Two rubber seals sit one behind the other on a thruster's shaft. The outer one faces the sea and needs something firm behind it, or pressure will push its heel into the gap along the shaft.

- Shaft: 12 mm, turning at up to 1,800 rpm; the part must not touch it.
- Housing: a 26 mm bore, 12 mm deep, ending on a ledge that reaches in to 22.8 mm diameter.
- The outer seal, 26 mm across and 8 mm long, goes in after this part.
- Pressure: 3 MPa on the seal, toward the ledge.
- Grease on one side, and sea water if the outer seal leaks.
- 60 a year.

This is a small round plate, held at its rim and pushed over its face. I turn it from 316 bar, which survives a leaking seal.

The 12.5 mm hole leaves 0.25 mm round the shaft: no contact, and little room for rubber to creep into. The outside is 25.9 mm, a loose fit in the 26 mm bore, so it drops in by hand.

Thickness is the real choice. The bore leaves 4 mm beside the seal, and I use 3. The part that spans from the ledge to the hole then bends to about 1.3 × 3 × (11.4 / 3)² = 56 MPa, far below 316's yield. The spare millimetre lets the seal sit below the housing's edge. A 0.3 mm chamfer on the ledge side keeps the ring clear of the bore's corner, so it lies flat.

CAD program (CadQuery, mm):

```python
"""Seal support."""

import cadquery as cq

OUTER_SEAL_D = 26
SUPPORT_T = 3
SHAFT_HOLE = 12.5


def make_seal_support():
    """Lies on the ledge in the housing and backs the outer seal"""
    outside = OUTER_SEAL_D - 0.1
    return (
        cq.Workplane("XY")
        .circle(outside / 2)
        .circle(SHAFT_HOLE / 2)
        .extrude(SUPPORT_T)
        .faces("<Z")
        .edges(cq.selectors.RadiusNthSelector(-1))
        .chamfer(0.3)
    )


result = make_seal_support()
```
